Design the roller that holds up the returning run of a crawler track, on top of the side beam. It turns on a fixed shaft and runs in oil.

From the roller's middle plane:
- The chain rolls on two rails, 78 mm wide overall, and must be kept from wandering. Its rails should run 40 mm above the axis.
- Two bronze bushes for a 35 mm shaft, 40.06 in outside diameter and 28 long in their seat, with a 44 mm shoulder outboard.
- Face seals meet at 51.5 each side. Their rubber rings are 62.8 outside when free and need a 62 mm pocket reaching 11 mm inboard of that plane.
- Fixed collars, 70 in diameter, begin at 53.
- The roller dips into an opening in the beam 124 wide.
- Load 3 kN; 165 rpm.
- Mud and sand; no daily greasing.
- 200 a year.

At 3 kN each bush sees 1,500 / (35 x 28) = 1.5 MPa on its 35 mm shaft, so wear and dirt matter more than strength. C45 turns well and takes induction hardening on the tread; the bush seats are ground afterwards.

The tread is 80 in diameter and 84 long, which leaves the chain 3 mm a side. Flanges of 100 mm with sloping inner faces bring it back. Overall the roller is 112 wide, 6 mm clear of the beam's opening on each side.

Each end has the seal pocket, then the 40 mm seat, 28 long. Between the seats the bore opens to 58, which makes the oil chamber and still leaves 11 mm of wall under the tread.

The flanges run out to 56, past the collars' front edge at 53. This lip covers the gap with at least 3 mm of radial room and keeps stones off the seal.

The part in FreeCAD (millimetres):

```python
"""Carrier roller."""

import FreeCAD as App
import Part
from FreeCAD import Vector
from math import dist


def both_ends(half):
    """A half section that is symmetric about z = 0, from its upper corners (outside first)."""
    return [(r, -z, *c) for r, z, *c in reversed(half)] + half


WHEEL_BORE = 40
WHEEL_SEAT = 28
POCKET_R, POCKET_Z, SEAL_GAP, OIL_R = 31, 11, 1.5, 29  # z from the plane in which the slide rings meet
ROLLER_SEAL_Z = 51.5


def wheel_bore(seal_z):
    """Seal pocket, bush seat and oil chamber of one end of a wheel, from the hub's face inward."""
    floor = seal_z - POCKET_Z
    return [(POCKET_R, seal_z - SEAL_GAP, 0.8), (POCKET_R, floor), (WHEEL_BORE / 2, floor, 0.4), (WHEEL_BORE / 2, floor - WHEEL_SEAT), (OIL_R, floor - WHEEL_SEAT)]


CARRIER_R = 40
ROLLER_HUB = ROLLER_SEAL_Z - SEAL_GAP
CARRIER_ROLLER = both_ends([(CARRIER_R, 42), (50, 46), (50, 56, 1), (39, 56), (37, ROLLER_HUB), *wheel_bore(ROLLER_SEAL_Z)])


def chamfered(profile):
    """The corners of a half section, with its chamfers worked in."""
    points = []
    for k, (r, z, *edge) in enumerate(profile):
        if not any(edge):
            points.append((r, z))
            continue
        for other in (profile[k - 1], profile[(k + 1) % len(profile)]):
            share = edge[0] / dist((r, z), other[:2])
            points.append((r + (other[0] - r) * share, z + (other[1] - z) * share))
    return points


def half_section(profile):
    points = [Vector(r, 0, z) for r, z in chamfered(profile)]
    return Part.Face(Part.makePolygon(points + points[:1]))


profile = CARRIER_ROLLER

result = half_section(profile).revolve(Vector(0, 0, 0), Vector(0, 0, 1), 360)
Part.show(result)
```
